- Needed: 30,000 a year, for a class II distribution board, indoors, IP41 with the door shut.
- Carries the door, hung left or right, and covers the edge of a 341 x 452 mm niche by 25 mm or more. Must suit 0 to 7 mm of plaster.
- In mm; x, y from the centre, z outward from the bare wall.
- Box, up to 2 off centre: rim 360 x 470, z = 0 to 2; mouth 325 x 435; ears at (±152, ±209), z = −14, for 3.9 x 25 screws, with 12 free above, 14 over the heads. Wall straps reach x = ±197, z = 3.2.
- Cover inside the mouth: 320 x 430, lifts out forward.
- Door: 343.5 x 453, z = 7.5 to 15.5, opens 180°. Axis x = 172.1, z = 14.75; 5 mm pins, inserted from outside; barrels 9 across and 14 long at y = ±220.
- Door's catch: reaches back to z = 5.4; 45° nose, tip (−173.7, 6, 8.9).
- Finger push: 50 N.

Plaster of unknown thickness calls for a frame that slides: a spigot runs in the box's mouth while the border rests on the finished wall. Mouth and cover leave 2.5 mm a side, so the spigot is 1.3 mm thick with about 0.5 mm free on each face. On 7 mm of plaster the screws still reach 25 − 2.5 − 7 = 15.5 mm into the ears. The lugs are symmetrical, so the frame can be turned over for the other hand.

It is injection-moulded in ABS V0, which insulates and resists flame; one shot forms lugs, door bay and hinge knuckles.

- **Border:** 403 x 513 mm, a 2.5 mm skin, hollow to clear the straps. It covers the niche's edge by at least 28 mm.
- **Face at 14 mm:** turned 180°, the door's face comes to 2 x 14.75 − 15.5 = 14 mm and lies on it.
- **Bay:** its floor overlaps the door by about 11 mm a side against drips. A well clears the catch, and a notch holds its nose.
- **Knuckles:** 5.2 mm bores let the pins turn.

The part in CadQuery (millimetres):

```python
"""Door frame."""

import math
import cadquery as cq

WALL = 2
DRAFT, FINE_DRAFT, PLAY = 1, 0.5, 0.25
CORNER_R = 3
MOUTH_W, MOUTH_H, LEDGE_Z = 325, 435, -16  # inside the collar
EAR_X = 152
EAR_Y = 209
FRAME_W, FRAME_H, FRAME_EDGE_Z, FRAME_Z, BORDER, SKIN = 403, 513, 4, 14, 29, 2.5
SPIGOT_T = 1.3
SPIGOT_PLAY = 0.5
LUG_HOLE_D = 5
HEADROOM, WELL_W, WELL_L = 3.25, 13, 48  # over the box's rim, for straps and screw heads; well for the catch
DOOR_W = 343.5
DOOR_BACK_Z = 7.5
DOOR_Z = 15.5
DOOR_RIB_Y = 150
GRIP_L = 30
KNUCKLE_D = 9
KNUCKLE_L = 12
KNUCKLE_GAP = 0.5
PIVOT_D = 5.2
JOURNAL_D = 5
PIN_TIP = 3
CATCH_Z = 5.4
ARM_H = 7
NOSE_Y = 6
NOSE_L = 6
NOSE_REACH = 1.2
EAR_Z = LEDGE_Z + WALL
BAY_W, BAY_H = FRAME_W - 2 * BORDER, FRAME_H - 2 * BORDER
HINGE_X, HINGE_Z = (DOOR_W + BAY_W) / 4, (DOOR_Z + FRAME_Z) / 2
BARREL_L = KNUCKLE_L + WALL
BARRELS = [(HINGE_X, way * ((BAY_H - BARREL_L) / 2 - KNUCKLE_GAP)) for way in (1, -1)]
NOSE_Z = CATCH_Z + ARM_H / 2
PIN_ROOM_W, PIN_ROOM_Z = JOURNAL_D + 2 * PLAY, HINGE_Z - JOURNAL_D / 2 - PLAY
PIN_TIPS = [(x, y - math.copysign(BARREL_L / 2 + PIN_TIP, y)) for x, y in BARRELS]


def two(x, y=0):
    return [(-x, y), (x, y)]


def four(x, y):
    return two(x, y) + two(x, -y)


def pad(w, h, z0, z1, at=((0, 0),), r=0, draft=DRAFT):
    """Blocks, w x h at z0, that narrow by the draft toward z1."""
    base = cq.Sketch().rect(w, h)
    if r:
        base = base.vertices().fillet(r)
    plane = cq.Plane(origin=(0, 0, z0), xDir=(1, 0, 0), normal=(0, 0, z1 - z0))
    block = cq.Workplane(plane).placeSketch(base).extrude(abs(z1 - z0), taper=draft).val()
    return cq.Workplane("XY").pushPoints(list(at)).eachpoint(lambda loc: block.moved(loc))


def crown(inset):
    """The frame's mitred cushion, solid: its face at inset 0, its hollow at SKIN."""

    def cushion(plane, size):
        foot, shoulder = (size / 2 - inset, 0), (size / 2 - inset - 0.1, FRAME_EDGE_Z - inset / 2)
        top = (size / 2 - BORDER + WALL, FRAME_Z - inset)
        return (
            cq.Workplane(plane)
            .moveTo(0, top[1])
            .lineTo(*top)
            .tangentArcPoint(shoulder, relative=False)
            .lineTo(*foot)
            .lineTo(0, 0)
            .mirrorY()
            .extrude(FRAME_H, both=True)
        )

    return cushion("XZ", FRAME_W).intersect(cushion("YZ", FRAME_H))


spigot_w, spigot_h = MOUTH_W - 2 * SPIGOT_PLAY, MOUTH_H - 2 * SPIGOT_PLAY
well = [((WELL_W - BAY_W) / 2, 0)]

frame = (
    crown(0)
    .cut(crown(SKIN))
    # Bay for the door, with a well for the catch and two stops
    .union(pad(BAY_W + 2 * WALL, BAY_H + 2 * WALL, FRAME_Z - 1, WALL + HEADROOM, r=2 * WALL))
    .union(pad(WELL_W + 2 * WALL, WELL_L + 2 * WALL, FRAME_Z - 1, WALL + PLAY, well))
    .cut(pad(BAY_W, BAY_H, FRAME_Z, DOOR_BACK_Z - PLAY, r=WALL))
    .union(pad(2 * WALL, GRIP_L, DOOR_BACK_Z - PLAY, DOOR_BACK_Z, [(1 - DOOR_W / 2, y) for y in (DOOR_RIB_Y, -DOOR_RIB_Y)]))
    # Spigot between collar and cover, with a screw lug in each corner
    .union(pad(spigot_w, spigot_h, WALL + HEADROOM, EAR_Z, r=CORNER_R))
    .cut(pad(spigot_w - 2 * SPIGOT_T, spigot_h - 2 * SPIGOT_T, DOOR_BACK_Z, EAR_Z, r=CORNER_R - SPIGOT_T))
    .cut(pad(WELL_W, WELL_L, FRAME_Z, 2 * WALL + PLAY, well))
    .union(pad(spigot_w - 2 * EAR_X - WALL, spigot_h - 2 * EAR_Y - WALL, EAR_Z, EAR_Z + SKIN, four(EAR_X, EAR_Y), WALL))
)
lug_holes = (
    cq.Workplane(cq.Plane(origin=(0, 0, EAR_Z + SKIN), xDir=(1, 0, 0), normal=(0, 0, -1)))
    .pushPoints(four(EAR_X, EAR_Y))
    .circle(LUG_HOLE_D / 2)
    .extrude(SKIN, taper=FINE_DRAFT)
)
frame = (
    frame.cut(lug_holes)
    # Notch for the catch
    .cut(pad(3 * WALL, NOSE_L + WALL, 0, NOSE_Z + NOSE_REACH, [(-BAY_W / 2 - WALL, NOSE_Y)]))
    # Two knuckles, each with notches beside it for the door's barrel and the pin's ends
    .cut(pad(PIN_ROOM_W, KNUCKLE_L, FRAME_Z, PIN_ROOM_Z, [(HINGE_X, way * (BAY_H + 3 * KNUCKLE_L) / 2) for way in (1, -1)], draft=0))
    .cut(pad(PIN_ROOM_W, 2 * PIN_TIP, FRAME_Z, PIN_ROOM_Z, PIN_TIPS, draft=0))
    .cut(pad(KNUCKLE_D + 1, BARREL_L + 2 * KNUCKLE_GAP, FRAME_Z, FRAME_Z - KNUCKLE_D / 2, BARRELS))
)
for way in (1, -1):
    hinge = (HINGE_X, way * (BAY_H + KNUCKLE_L) / 2, HINGE_Z)
    foot = cq.Workplane("XY", origin=hinge).box(KNUCKLE_D, KNUCKLE_L, SKIN).translate((0, 0, -SKIN / 2))
    knuckle = cq.Workplane("XZ", origin=hinge).circle(KNUCKLE_D / 2).extrude(KNUCKLE_L / 2, both=True)
    bore = cq.Workplane("XZ", origin=hinge).circle(PIVOT_D / 2).extrude(BARREL_L / 2, both=True)
    frame = frame.union(foot).union(knuckle).cut(bore)

result = frame
```
